- What it does: joins the inner steel frame of a waitress-shaped robot to the deck below it. The frame must come off for repair.
- Datum: middle of the plate's underside, x across the robot, y along it.
- Above: four upright steel tubes, 20 mm square, at x ±55, y ±28, closed at their tops. They are part of one welded, coated frame.
- Below: a 5 mm aluminium deck with M6 threads at x ±80, y ±53.
- Six 4 mm cables rise through the middle, in a deck slot of 86 x 30.
- Load: 100 N m forward, from the loaded trays and a push that just tips the robot.
- Dry, inside the shell.
- Quantity: 200 a year.

The moment reaches this plate as a pull on two tubes and a push on the other two: 100 N m / 0.056 m / 2 = 893 N each. The screws lie diagonally outside the tubes, so each corner bends. From a tube's corner to its screw is 21 mm, which makes 18.7 N m on a section about 55 mm wide. In 4 mm S235 that is 128 MPa. In 3 mm it would be 227, with hardly anything left to the yield of 235.

The plate is laser-cut, 184 x 130 mm, and welded to the tubes. Material between the corners does little, so bays are cut from all four edges; they save about 0.24 kg. A 72 x 16 mm slot takes the cables side by side in a grommet. Under each tube a 6.6 mm hole vents it during welding and in the coating oven.

The part in FreeCAD (millimetres):

```python
"""Foot plate. The middle of its underside, the brief's datum, lies at (0, -8, 0) here."""

import FreeCAD as App
import Part
from FreeCAD import Vector


def four(x, y, cy=0):
    return [(a * x, cy + b * y) for a in (-1, 1) for b in (-1, 1)]


CLEAR = {3: 3.4, 4: 4.5, 5: 5.5, 6: 6.6, 8: 9, 10: 10.5}
MAST_Y = -8
MAST_X = 55
MAST_HALF = 28
FOOT_T = 4
FOOT_PLATE = (184, 130)
FOOT_SCREWS = four(80, 53, MAST_Y)
MAST_SLOT = (72, 16)
FOOT_BAYS = [(76, 74), (40, 56)]  # cut out of its long and its short edges, by half


def holes(d, points):
    """Round holes through the plate."""
    return [Part.makeCylinder(d / 2, FOOT_T, Vector(x, y, 0)) for x, y in points]


def rounded_box(x, y, width, height, radius):
    """Box with rounded upright edges, centred on (x, y)."""
    box = Part.makeBox(width, height, FOOT_T, Vector(x - width / 2, y - height / 2, 0))
    return box.makeFillet(radius, [e for e in box.Edges if e.BoundBox.ZLength > FOOT_T / 2])


def slot_overall(x, y, length, width):
    """Slot with round ends, centred on (x, y)."""
    r = width / 2
    h = length / 2 - r
    wire = Part.Wire([
        Part.LineSegment(Vector(x - h, y - r, 0), Vector(x + h, y - r, 0)).toShape(),
        Part.Arc(Vector(x + h, y - r, 0), Vector(x + h + r, y, 0), Vector(x + h, y + r, 0)).toShape(),
        Part.LineSegment(Vector(x + h, y + r, 0), Vector(x - h, y + r, 0)).toShape(),
        Part.Arc(Vector(x - h, y + r, 0), Vector(x - h - r, y, 0), Vector(x - h, y - r, 0)).toShape(),
    ])
    return Part.Face(wire).extrude(Vector(0, 0, FOOT_T))


def mast_plate(size):
    plate = rounded_box(0, MAST_Y, *size, 6)
    return plate.cut(slot_overall(0, MAST_Y, *MAST_SLOT))


plate = mast_plate(FOOT_PLATE)
for (x, y), (width, height) in zip(((0, FOOT_PLATE[1] / 2), (FOOT_PLATE[0] / 2, 0)), FOOT_BAYS):
    for side in (1, -1):
        plate = plate.cut(rounded_box(side * x, MAST_Y + side * y, width, height, 12))
plate = plate.cut(holes(CLEAR[6], FOOT_SCREWS + four(MAST_X, MAST_HALF, MAST_Y)))  # screws, and vents of the uprights

result = plate
Part.show(result)
```
